- Body of a 130 kg robot's hand. It swings ±130° about the wrist's bend axis and carries the reducer that turns the tool. Datum: wrist centre, tool axis pointing down.
- Left: wrist journal in a 65 × 90 × 13 ball bearing, 64 to 77 mm out, with a 70 × 85 × 8 seal at 54 to 62.
- Three gears, module 2, 30 teeth, 80 to 94 mm out, with axes 0, 60 and 120 below. The middle one turns on a fixed pin; the lowest has a shaft in a 20 × 52 × 15 bearing, 38 to 53 out, with a 46 mm bevel gear inside that. A cover closes them at 97, in grease.
- Bottom: reducer face 172 below; spigot 126 × 21, twelve M6 on 143.
- Right: a driving plate at 92 out; 1,950 N m peak.
- Front, 67 out: a strap on two M6, 60 and 82 to the right and 150 below, which keeps the tool changer's housing from turning.
- Clear of the wrist's drum, radius 98.
- 400 a year.

The hand must reach round the drum from both sides, yet go on sideways over the journal. So this piece is an L: a cheek on the left and a foot underneath, open on the right until the driving plate closes it.

The cheek is 116 mm wide and 37 mm thick. Its outer 20 mm is the gear room, which leaves a 17 mm floor behind the gears. Both bearing seats and the 12 mm pin hole are cut from the left in one set-up, so the 60 mm gear centres hold. The foot's top stays more than 10 mm clear of the drum.

On the right, eight M10 threads and two 10 mm dowels take the plate. At 40 kN a screw and a mean radius of 44 mm, friction holds 8 × 40,000 × 0.044 × 0.15 = 2,100 N m, just above the peak, and the dowels stand behind it.

Hollows on three sides at 400 a year suit a sand casting. I choose A356, because every kilogram here hangs at the end of the arm.

The part in CadQuery (millimetres):

```python
"""Bend housing."""

import math
import cadquery as cq

STOCK = 3
DRAFT = 2
LEAD_IN = 0.5
PLAY = 0.04
PITCH = {5: 0.8, 6: 1, 10: 1.5}  # coarse
BEARINGS = {"6304": (20, 52, 15), "6913": (65, 90, 13)}  # bore, outside, width (ISO 15)
DIAMOND_STEP = 2


def snug(d):
    """The bore of a gear on its journal, or of a housing round an outer ring that stands still (ISO 286 M6)."""
    return d - 0.015


def roomy(d):
    """The bore for a spigot of over 100 across, which is circled with an end mill and strays by more than the play."""
    return d + 2 * PLAY


REDUCER_SPIGOT = 126
REDUCER_SPIGOT_LENGTH = 21
REDUCER_CASE_BOLTS = (12, 6, 143)
FORK_SEAL = (70, 85, 8)
FORK_BEARING_Y = -64
MITRE_BACK = 38  # from the cone's apex
MITRE_WAY = 47  # lets a small mitre gear through, and leaves its bearing a shoulder
FORK_HALF = 58
FORK_INSIDE = -60
FORK_FLOOR = -77
FORK_FACE = -97
FORK_END = 92
HAND_MODULE = 2
HAND_TEETH = 30
HAND_STEP = HAND_MODULE * HAND_TEETH
HAND_SEAT = -172
HAND_HALF = 67
HAND_R = 80
HAND_OUTLET = (HAND_HALF, 0, -138)
FORK_TOP = 56
FORK_SCREWS = [(s * x, z) for x, z in ((30, 42), (49, -30), (48, -90), (30, -158)) for s in (1, -1)]
FORK_DOWELS = [(-48, -60), (48, -120)]
STRAP_SCREWS = (60, 82)
STRAP_TOP = -150


def turned(workplane, profile, corner, radius):
    """Revolves corners (radius, height) about the workplane's y axis, with one corner rounded."""
    sketch = (
        cq.Sketch()
        .polygon([*profile, profile[0]])
        .vertices(cq.selectors.NearestToPointSelector((*corner, 0)))
        .fillet(radius)
        .reset()
    )
    return workplane.placeSketch(sketch).revolve(360, (0, 0, 0), (0, 1, 0))


def cutter(profile):
    """A round tool that works down from the origin."""
    return cq.Workplane("XZ").polyline(profile).close().revolve(360, (0, 0, 0), (0, 1, 0)).val()


def seat(d, depth):
    """A flat-floored bore with a lead-in."""
    r = d / 2
    return cutter([(0, 0), (r + LEAD_IN, 0), (r, -LEAD_IN), (r, -depth), (0, -depth)])


def tapped(size, depth):
    r = size / 2
    drill = round(size - PITCH[size] + 0.01, 1) / 2
    end = depth + 3 * PITCH[size]
    tip = end + drill / math.tan(math.radians(59))
    return cutter([(0, 1), (r, 1), (r, -depth), (drill, -depth), (drill, -end), (0, -tip)])


def reamed(d, depth):
    r = d / 2
    return cutter([(0, 1), (r, 1), (r, -depth), (0, -depth - r / math.tan(math.radians(59)))])


def placed(places, tool):
    """The tool at every point of a workplane."""
    return places.eachpoint(lambda loc: tool.moved(loc), True)


low = -2 * HAND_STEP

# casting
cheek = (
    cq.Workplane("XZ", origin=(0, FORK_INSIDE, (FORK_TOP + HAND_SEAT) / 2))
    .rect(2 * FORK_HALF, FORK_TOP - HAND_SEAT)
    .extrude(FORK_INSIDE - FORK_FACE + STOCK)
    .edges("|Y").fillet(54)
    .faces(">Y").edges().fillet(5)
)
wedge = (
    cq.Workplane("XY", origin=(0, 0, HAND_SEAT - 2 * STOCK))
    .polyline([(-24, FORK_INSIDE - 10), (24, FORK_INSIDE - 10), (280, 100), (-280, 100)])
    .close()
    .extrude(2 * STOCK - HAND_SEAT)
)
arm = turned(
    cq.Workplane("XY", origin=(0, 0, low)),
    [(0, FORK_INSIDE - 5), (37, FORK_INSIDE - 5), (35, 26), (0, 26)],
    (35, 26), 16,
)
flange = turned(
    cq.Workplane("XZ"),
    [(0, HAND_SEAT - STOCK), (HAND_R, HAND_SEAT - STOCK), (HAND_R, HAND_SEAT + 19),
     (HAND_HALF - 4, HAND_SEAT + 27), (0, HAND_SEAT + 27)],
    (HAND_R, HAND_SEAT + 19), 4,
)
seal_boss = turned(  # round the seal
    cq.Workplane("XY"),
    [(0, FORK_INSIDE - 2), (50 + 8 * math.tan(math.radians(DRAFT)), FORK_INSIDE - 2),
     (50, FORK_INSIDE + 6), (0, FORK_INSIDE + 6)],
    (50, FORK_INSIDE + 6), 2,
)
gear_room = (
    cq.Workplane("XZ", origin=(0, FORK_FLOOR, -HAND_STEP))
    .rect(72, 2 * HAND_STEP + 72)
    .extrude(FORK_FLOOR - FORK_FACE + STOCK)
    .edges("|Y").fillet(35)
)
part = (
    cq.Workplane("XZ", origin=(0, FORK_END + STOCK, 0))
    .polyline([(-HAND_HALF, HAND_SEAT - STOCK), (HAND_HALF, HAND_SEAT - STOCK), (HAND_HALF, low - 4),
               (0, low + 8), (-HAND_HALF, low - 4)])
    .close()
    .extrude(FORK_END + STOCK - FORK_FLOOR)
    .edges(">>Z[-3]").fillet(8)  # the shoulders
    .edges(">Z").fillet(60)  # the ridge
    .intersect(wedge)  # narrows into the cheek
    .union(cheek)
    .union(arm)
    .union(flange)
    .union(seal_boss)
    .cut(gear_room)
    .cut(cq.Workplane("XZ", origin=(0, FORK_INSIDE + 7, 0)).circle(34).extrude(FORK_INSIDE + 8 - FORK_FLOOR))
    .cut(cq.Workplane("XZ", origin=(0, -10, low)).circle(20).extrude(-9 - FORK_FLOOR))
    .cut(cq.Workplane("XY", origin=(0, 0, HAND_SEAT - STOCK)).circle(23).extrude(35 + STOCK))
)

# cover face, with the bearing, seal and idler seats behind it
cover = cq.Workplane("XZ", origin=(0, FORK_FACE, 0))
bearing_seat = seat(snug(BEARINGS["6913"][1]), FORK_BEARING_Y - FORK_FACE)
seal_seat = seat(FORK_SEAL[1], 11)
cross_seat = seat(snug(BEARINGS["6304"][1]), -FORK_FLOOR - MITRE_BACK)
part = (
    part
    .cut(cq.Workplane("XZ", origin=(0, FORK_FACE, -58)).rect(2 * FORK_HALF + 4, 232).extrude(STOCK + 1))
    .cut(placed(cover.pushPoints([(0, 0)]), bearing_seat))
    .cut(placed(cq.Workplane("XZ", origin=(0, FORK_BEARING_Y, 0)).pushPoints([(0, 0)]), seal_seat))
    .cut(placed(cq.Workplane("XZ", origin=(0, FORK_FLOOR, low)).pushPoints([(0, 0)]), cross_seat))
    .cut(cq.Workplane("XZ", origin=(0, -MITRE_BACK, low)).circle(MITRE_WAY / 2).extrude(-31))
    .cut(cq.Workplane("XZ", origin=(0, FORK_FLOOR, -HAND_STEP)).circle(13).extrude(-1))
    .cut(cq.Workplane("XZ", origin=(0, FORK_FLOOR, -HAND_STEP)).circle(6).extrude(FORK_FLOOR - FORK_INSIDE - 1))
    .cut(placed(cover.pushPoints(FORK_SCREWS), tapped(5, 12)))
    .cut(placed(cover.pushPoints(FORK_DOWELS[:1]), reamed(6, 12)))
    .cut(placed(cover.pushPoints(FORK_DOWELS[1:]), reamed(6 + DIAMOND_STEP, 12)))
)

# reducer face
count, size, bolt_circle = REDUCER_CASE_BOLTS
reducer = cq.Workplane("YX", origin=(0, 0, HAND_SEAT))
reducer_seat = seat(roomy(REDUCER_SPIGOT), REDUCER_SPIGOT_LENGTH + 1)
part = (
    part
    .cut(cq.Workplane("YX", origin=(0, 8, HAND_SEAT)).rect(184, 184).extrude(STOCK + 1))
    .cut(placed(reducer.pushPoints([(0, 0)]), reducer_seat))
    .cut(cq.Workplane("YX", origin=(0, 0, HAND_SEAT + REDUCER_SPIGOT_LENGTH + 1)).circle(26).extrude(-28))  # mitre room
    .cut(placed(reducer.polarArray(bolt_circle / 2, 180 / count, 360, count), tapped(size, 15)))
)

# plate face
plate = cq.Workplane("ZX", origin=(0, FORK_END, 0))
part = (
    part
    .cut(cq.Workplane("ZX", origin=(0, FORK_END, -144)).rect(68, 138).extrude(STOCK + 1))
    .cut(placed(plate.pushPoints([(z, x) for x in (-54, -31, 31, 54) for z in (-138, -162)]), tapped(10, 22)))
    .cut(placed(plate.pushPoints([(-126, x) for x in (-15, 15)]), reamed(10, 14)))
)

# zero hole, strap threads, grease outlet and grease way
zero = cq.Workplane("ZY", origin=(-HAND_R, 0, HAND_SEAT + 8))
strap = cq.Workplane("ZY", origin=(-HAND_HALF, 0, 0))
part = (
    part
    .cut(placed(zero.pushPoints([(0, 0)]), reamed(6, 8)))
    .cut(placed(strap.pushPoints([(STRAP_TOP, y) for y in STRAP_SCREWS]), tapped(6, 11)))
    .cut(cq.Workplane("YZ", origin=HAND_OUTLET).circle(4).extrude(-10))
    .cut(cq.Workplane("YZ", origin=HAND_OUTLET).circle(3.4).extrude(25 - HAND_HALF - 1))
)

result = part
```
